In a door latch, this piece passes the handles' push on to the pawl, or misses it when the door is locked. Datum: the pin that drives it, 4.75 mm thick; x towards the pawl.

- The driving pin moves 3.7 mm along x, with up to 470 N.
- The pawl carries a 4 mm pin, at (43.2, -5.3) with the door shut. It must be pushed at least 3 mm along x.
- A 4 mm peg on the lock lever steers the far end. Unlocked, it stands at (75.7, -6.4). Locking moves it to (72.2, 1.6). The link must then pass the pawl's pin without touching it, through the whole stroke.
- Room between the plate in front and the lever behind: 1.8 mm.
- Greased, but damp. 200,000 a year.

The narrow gap asks for a flat part, so the link is blanked from 1.5 mm C45 strip, hardened and zinc plated.

Its ledge stands at x = 40.6, 0.6 mm short of the pawl's pin. Of the 3.7 mm stroke, that leaves 3.1 mm, and the driving pin's play in its 5 mm hole takes another 0.1 mm. So 3.71 - 0.59 - 0.125 = 2.99 mm reaches the pawl's pin, which just misses the need of 3 mm, with nothing over for tolerances. Before the link is made, the ledge should move to x = 40.8: that gives 3.2 mm, and still leaves 0.4 mm between ledge and pin at rest. The ledge hangs down to y = -6.7, enough to meet the pin squarely. When the peg lifts the far end, the link tilts by about 6 degrees and the ledge passes some 1.1 mm above the pin.

The peg runs in a slot 4.3 mm wide and long enough for the stroke in both lock positions. A lobe keeps about 2 mm of steel round it.

The push is off the driving pin's line by 5.3 mm, so the peg holds 470 x 5.3/75.7 = 33 N. Behind the ledge, where the link is 5.8 mm wide, this bends it with about 140 MPa, little for hardened steel.

CAD program (CadQuery, mm):

```python
"""Link."""

from math import cos, radians, sin
import cadquery as cq


def polar(r, angle, about=(0, 0)):
    return (about[0] + r * cos(radians(angle)), about[1] + r * sin(radians(angle)))


THIN = 1.5
LEVER_AT, LOCK_AT = (-8, 8), (48, 9)
LINK_PIN_D = 5
LINK_PIN_AT = (-2, 10.5)
LINK_AT = (LEVER_AT[0] + LINK_PIN_AT[0], LEVER_AT[1] + LINK_PIN_AT[1])
LEDGE_X, LEDGE_Y = 40.6, -6.7
LINK = [(-4.5, -4.5, 4.4), (34.5, -4.5, 2), (36, LEDGE_Y, 1), (LEDGE_X, LEDGE_Y, 0.8), (LEDGE_X, -1.9, 0.8), (62, -1.9, 2), (64, -10.9, 3), (80.5, -10.9, 4),
        (80.5, -1.9, 4), (72, -1.9, 3), (66, 3.7, 6), (-4.5, 4.5, 4.4)]
PEG_R = 18
PEG_ANGLE = 10
PEG_D = 4
PEG_AT, SLOT_PEG = polar(PEG_R, PEG_ANGLE, LOCK_AT), PEG_D + 0.3
LINK_SLOT = [(PEG_AT[0] - LINK_AT[0] + along, PEG_AT[1] - LINK_AT[1]) for along in (-8.6, 0.5)]

link = cq.Workplane("XY").polyline([(x, y) for x, y, r in LINK]).close().extrude(-THIN)
for x, y, r in LINK:
    link = link.edges(cq.selectors.NearestToPointSelector((x, y, -THIN / 2))).fillet(r)

(slot_x0, slot_y), (slot_x1, _) = LINK_SLOT
slot = (
    cq.Workplane("XY")
    .center((slot_x0 + slot_x1) / 2, slot_y)
    .slot2D(slot_x1 - slot_x0 + SLOT_PEG, SLOT_PEG)
    .extrude(-THIN)
)
pin_hole = cq.Workplane("XY").circle(LINK_PIN_D / 2).extrude(-THIN)

result = link.cut(slot).cut(pin_hole)
```
